- Job: carry heat from a motor driver board into the aluminium shield on which it lies, and insulate the two from each other.
- Shield: a flat rim, 63 mm outside and 53 mm inside diameter.
- Board: 63 mm across, 1 mm thick, concentric with the rim.
- Two M2 studs pass from board to rim, opposite each other on a 57.4 mm circle. They also press the stack together.
- Motor and encoder leads pass inside a 46 mm circle.
- The gap between board and rim may be up to 1 mm.
- Up to 60 V DC across the joint; the robot's joints shake and reverse.
- Needed: 2,700 a year.

The pad must conduct heat but not current, and take up the unevenness of a soldered board. Silicone does this if it is filled to conduct heat.

I make it 0.5 mm thick. The rim offers about 900 mm² of contact, so a grade of 1.5 W/m K gives 0.0005 / (1.5 × 0.0009) = 0.37 K/W. A 1 mm pad would double that.

It is a flat ring, 63 mm outside and 52 mm inside. The opening is 1 mm smaller than the rim's, so the rim's inner edge stays covered if the pad sits slightly off centre. Two 2.2 mm holes pass the studs and hold it in place, with about 1.6 mm of silicone left on either side of each.

All edges are cut in one stroke by a steel-rule die from insulating strip, so nothing needs trimming.

CAD program (CadQuery, mm):

```python
"""Large thermal pad."""

import cadquery as cq

BOARD = 63
PAD_THICK = 0.5
RIM = 5

result = (
    cq.Workplane("XY")
    .circle(BOARD / 2)
    .circle((BOARD - 2 * RIM - 1) / 2)
    .pushPoints([(0, (BOARD - 5.6) / 2), (0, -(BOARD - 5.6) / 2)])
    .circle(2.2 / 2)
    .extrude(PAD_THICK)
)
```
